Inside a mains socket, this piece guides the safety shutter and holds the terminals down. Heights run from the floor under the shutter, towards the plug.

- Fills the height from the cap's lid at −2.5 to the well's floor at 8.15, in a 43.2 mm bore; passes on 20 MPa of moulding pressure on the lid.
- Shutter: 27.5 mm long in x, y = −2.85 to 3.3, underside at 1.5. Its round keel, 2.4 wide, y = −7 to 6.3, reaches −0.8. It slides 6 mm in +y, and must be blocked if rocked beyond 4 degrees.
- Spring: 4 mm across, axis at 5.3, fixed end at y = 12.65.
- Contacts at x = ±9.5: mouths 4.6 mm wide, spreading to 9 in y, just below 0; feet at −18.2, pulled up with 17 N.
- Plug three tapered tail holes, 4.1 x 9.2 at (17.4, 1.1) and (−17.4, −1.1), 3.5 x 5.4 at (2.05, 0.9), ending at −22.15. A terminal's tail, 0.7 thick, stays in each, against the side nearest x = 0: 7 wide in the outer two, 3.6 in the middle one, all centred on y = 0.
- Earth clips, 7.6 wide, pass at y = ±17.3. Well keys at x = ±4 fix the angle.
- 100,000 a year.

One injection moulding in glass-filled PBT does all of this, because the pressure needs a stiff column between lid and well. A 1.8 mm ring, a 2.4 mm frame round the shutter and 2 mm ribs stand the full 8.15 mm on a 2.5 mm plate.

The frame's end walls stop the shutter after 6 mm. A round-bottomed groove, 0.15 mm wider than the keel on each side, lets it slide and rock. Two lugs, 0.6 mm high, wait 0.3 mm behind the shutter's ends. An end must drop 0.9 mm to meet one, and at 13.75 mm from the keel that takes 3.7 degrees. A narrow slot behind the frame seats the spring.

Windows of 5.4 x 9.6 mm clear the contacts' mouths. Three posts reach down to the tail holes' ends. They are 0.06 mm oversize, so they press in and shut the holes, and webs on the outer two hold the contacts' feet down. Gaps 9.6 mm wide let the earth clips through and take the keys.

The part in FreeCAD (millimetres):

```python
"""Contact carrier. z = 0 is the floor under the shutter. Ring, frame and ribs reach up to the well's floor."""

import FreeCAD as App
import Part
from FreeCAD import Vector
from math import cos, degrees, radians, tan

draft = 0.6
slope = tan(radians(draft))
wall = 1.5
thin_wall = 1.2
well_depth = 17.5
hole_pitch = 19
shutter_w, shutter_h, shutter_front, shutter_rear = 27.5, 5.5, -2.85, 3.3
keel_w = 2.4
keel_z = -1.1
keel_front = -7
keel_play = 0.15
rock_room, head_room, travel, play, side_play = 1.5, 1.15, 6, 0.2, 0.8
spring_d = 4
spring_fitted = 14
spring_y, spring_bed, spring_slot, seat_rise = shutter_front + wall, 1.8, spring_d + 0.6, 0.4
frame_h = rock_room + shutter_h + head_room
plate_t = 2.5
under_floor = -well_depth - thin_wall
plate_z = under_floor - frame_h
lid_z = plate_z - plate_t
collar_r = 21.6
channel_in = 14.2
plate_r = collar_r - play
ring_t = 1.8
frame_t = 2.4
rib_t = 2
gap_w = 9.6
window_w, window_l, window_rise, lock_size, lock_play, bed_h, peg_grip = 5.4, 9.6, 0.6, (2.2, 2, 0.6), 0.3, 1.05, 0.06
sheet, contact_r, neck_r, strap_r = 0.7, 1.4, 2.1, 1  # strip and inner bend radii; the contact's neck is bent along the grain
leaf_w = 7
leaf_rise = 15.8
flare_room = 2.4
contact_tail_w, strap_tail_w = 7, 3.6  # the contacts' tails carry the load, the strap's only a fault's current
hook_l, contact_reach, strap_reach = 4.7, 6.2, 0.65
contact_z = plate_z - flare_room - leaf_rise
strap_z = lid_z - sheet / 2
box_floor = 3.6
cell_z = contact_z - sheet / 2
box_z = cell_z - box_floor


def prism(width, length, height, x=0, y=0, z=0):
    """A drafted block that narrows upwards from z."""
    inset = slope * height
    block = Part.makeWedge(
        -width / 2, 0, -length / 2, inset - length / 2, inset - width / 2,
        width / 2, height, length / 2, length / 2 - inset, width / 2 - inset,
    )
    return block.rotated(Vector(0, 0, 0), Vector(1, 0, 0), 90).translated(Vector(x, y, z))


def rectangle(width, length, x, y, z):
    corners = [(-1, -1), (1, -1), (1, 1), (-1, 1), (-1, -1)]
    return Part.makePolygon([Vector(x + i * width / 2, y + j * length / 2, z) for i, j in corners])


def flared_prism(width, length, height, x=0, y=0, z=0):
    """A drafted block that widens from z; a negative height takes it downwards."""
    growth = 2 * slope * abs(height)
    start = rectangle(width, length, x, y, z)
    end = rectangle(width + growth, length + growth, x, y, z + height)
    return Part.makeLoft([start, end], True, True)


def both_sides(shape):
    return shape.fuse(shape.rotated(Vector(0, 0, 0), Vector(0, 0, 1), 180))


live, neutral, earth = range(3)
terminal_places = [(hole_pitch / 2, contact_z, 0), (-hole_pitch / 2, contact_z, 180), (0, strap_z, 0)]  # x, z, turn
tails = [*2 * [(contact_tail_w, contact_reach, neck_r, contact_r)], (strap_tail_w, strap_reach, strap_r, strap_r)]


def hook_angle(radius):
    return degrees(hook_l / (radius + sheet / 2))


def keel(width, front, rear, bottom, top):
    """A fin along y with a round underside."""
    left = Vector(-width / 2, front, bottom + width / 2)
    right = Vector(width / 2, front, bottom + width / 2)
    underside = Part.Arc(left, Vector(0, front, bottom), right).toShape()
    sides = Part.makePolygon([right, Vector(width / 2, front, top), Vector(-width / 2, front, top), left])
    return Part.Face(Part.Wire([underside, *sides.Edges])).extrude(Vector(0, rear - front, 0))


def tail_hole(pole, grip=0):
    """It lets the open hook through the cap's floor and tapers from the lid down; the tail then lies in one corner."""
    tail_w, reach, _, hook_r = tails[pole]
    _, place_z, _ = terminal_places[pole]
    width = (hook_r + sheet) * (1 - cos(radians(min(hook_angle(hook_r), 180)))) + 0.1
    length = tail_w + hook_r + sheet + 0.1
    return flared_prism(
        width + grip,
        length + grip,
        lid_z - box_z,
        x=reach + (width - sheet) / 2,
        y=(length - tail_w) / 2,
        z=box_z - place_z,
    )


def post(pole):
    """It bears on a tail's bend, backs its cell's wall, and plugs the rest of the tail's hole."""
    tail_w, reach, radius, _ = tails[pole]
    place_x, place_z, turn = terminal_places[pole]
    plug = tail_hole(pole, peg_grip)
    if pole != earth:  # a web holds the contact's neck down against a plug's pull
        plug = plug.fuse(
            flared_prism(
                reach - leaf_w / 2,
                2 * thin_wall,
                lid_z - cell_z,
                x=(reach + leaf_w / 2) / 2 + 0.3,
                z=cell_z - place_z,
            )
        )
    bend_x, bend_z = reach + sheet / 2, sheet / 2
    bend = Part.makeBox(20, 2 * tail_w, 40, Vector(bend_x - 20, -1.5 * tail_w, bend_z - 40))
    bend_edges = [
        edge
        for edge in bend.Edges
        if abs(edge.CenterOfMass.x - bend_x) < 0.001 and abs(edge.CenterOfMass.z - bend_z) < 0.001
    ]
    bend = bend.makeFillet(radius + sheet, bend_edges)
    return plug.cut(bend).rotated(Vector(0, 0, 0), Vector(0, 0, 1), turn).translated(Vector(place_x, 0, place_z))


def keel_groove():
    """Its walls stand above the keel's middle. z = 0 is the floor under the shutter."""
    return keel(keel_w + 2 * keel_play, keel_front - play, spring_y + spring_fitted, rock_room + keel_z - keel_w / 2, frame_h)


def carrier_windows():
    """They leave room for the contacts' mouths, which spread and rise."""
    return both_sides(flared_prism(window_w, window_l, -plate_t - window_rise, x=hole_pitch / 2, z=window_rise))


stop_y, seat_y = shutter_rear + travel, spring_y + spring_fitted
room_w, room_l, room_y = shutter_w + 2 * side_play, stop_y - shutter_front, (stop_y + shutter_front) / 2

# Plate and ring
profile = [
    (0, -plate_t),
    (plate_r - slope * plate_t, -plate_t),
    (plate_r, 0),
    (plate_r - slope * frame_h, frame_h),
    (plate_r - ring_t + slope * frame_h, frame_h),
    (plate_r - ring_t, 0),
    (0, 0),
    (0, -plate_t),
]
carrier = Part.Face(Part.makePolygon([Vector(0, r, z) for r, z in profile])).revolve(
    Vector(0, 0, 0), Vector(0, 0, 1), 360
)
carrier = carrier.fuse(both_sides(prism(rib_t, 2 * (plate_r - ring_t), frame_h, x=(gap_w + rib_t) / 2 - play)))

# The shutter's frame, with the spring's seat
carrier = (
    carrier.fuse(prism(room_w + 2 * frame_t, room_l + 2 * frame_t, frame_h, y=room_y))
    .fuse(prism(spring_slot + 2 * thin_wall, channel_in, frame_h, y=channel_in / 2 + 0.1))
    .cut(flared_prism(room_w, room_l, frame_h, y=room_y))
    .cut(flared_prism(spring_slot, seat_y, frame_h, y=seat_y / 2, z=rock_room + spring_bed + seat_rise))
)

# The keel's bed and groove
carrier = carrier.fuse(
    prism(keel_w + 2 * wall, seat_y - keel_front + wall, bed_h, y=(seat_y + keel_front - wall) / 2)
).cut(keel_groove())

# Rocked by more than 3.7 degrees, the shutter catches on one of these lugs
lug_x = (room_w - lock_size[0] + 0.2) / 2
for x in (-lug_x, lug_x):
    carrier = carrier.fuse(Part.makeBox(*lock_size, Vector(x - lock_size[0] / 2, shutter_rear + lock_play, 0)))
carrier = carrier.cut(carrier_windows())

# Gaps for the earth clips and the well's keys
for height in (frame_h, -plate_t):
    carrier = carrier.cut(both_sides(flared_prism(gap_w, 10, height, y=channel_in + 5)))

for pole in (live, neutral, earth):
    carrier = carrier.fuse(post(pole).translated(Vector(0, 0, -plate_z)))

result = carrier.removeSplitter()
Part.show(result)
```
